Each sliding foot of a tabletop scissor lift needs a pin that joins the travelling crossbar to an arm, through a slotted rail. Starting at the crossbar's end face, there is a socket 7.9 mm across and 7.5 mm deep behind it; in front come 0.3 mm of air, the 5 mm rail with its 8 mm slot, 0.3 mm of air, and the 4 mm arm with a 5.2 mm hole. The pin is fixed in the arm, turns in the socket through about 45° and slides along the slot. The crossbar can be cross-drilled for a retainer, which must allow removal. A hand on the lift loads the arm's end with 69 N across the pin. Two are made a year.

This is a cantilever, so I make it as thick as the slot allows: 7.7 mm, with 0.3 mm of play. At the arm it steps down to a 5 mm stub, 3.2 mm long, which is glued in. The step sets the arm 0.3 mm off the rail.

For the retainer, the inner end has a neck 5.6 mm across behind a 1.6 mm knob. A 2 mm cross pin in the crossbar, beside the neck, catches the knob but lets it turn. The neck is also the weak section. The 69 N act about 7.6 mm outside the socket's bearing edge, and the knob, 6.5 mm inside it, reacts with about 81 N. That bends the neck with some 210 N mm, or 12 MPa.

The pin is solid PLA in fine layers, printed upright on the knob so that its running faces come out round. The neck widens to the body at 45°, which prints without support.

CAD program (CadQuery, mm):

```python
"""Slider pin. Its body runs in the slot and turns in the slider's socket; the knob lies on z = 0, the stub in the outer arm."""

import cadquery as cq

PLAY = 0.3  # between faces that pass each other
LEAD_IN = 0.4  # chamfer of holes, pin ends and bed edges
PIN_D = 5
RAIL_GAP = 35  # between the two rails
RAIL_T = 5
STUB_L = 3.2  # in the arm
RUNNER_D = 7.7  # in the rail's slot
SOCKET_DEPTH = 7.5
SOCKET_END_PLAY = 0.2
NECK_D, NECK_L, KNOB_L = 5.6, 1.8, 1.6  # the slider pin's inner end, which a keeper pin holds in the socket
RAIL_Y = RAIL_GAP / 2  # each _Y is the face nearer the middle
OUTER_Y = RAIL_Y + RAIL_T + PLAY
BAR_Y = RAIL_Y - PLAY  # ends of the slider
SLIDER_PIN_Y = BAR_Y - SOCKET_DEPTH + SOCKET_END_PLAY

body, neck, stub, long = RUNNER_D / 2, NECK_D / 2, PIN_D / 2, OUTER_Y - SLIDER_PIN_Y
pin = (
    cq.Workplane("XZ")
    .polyline([(0, 0), (body, 0), (body, KNOB_L), (neck, KNOB_L), (neck, KNOB_L + NECK_L), (body, KNOB_L + NECK_L + body - neck),
               (body, long), (stub, long), (stub, long + STUB_L), (0, long + STUB_L)])
    .close()
    .revolve(360, (0, 0, 0), (0, 1, 0))
    .faces("<Z or >Z")
    .edges()
    .chamfer(LEAD_IN)
)

result = pin
```
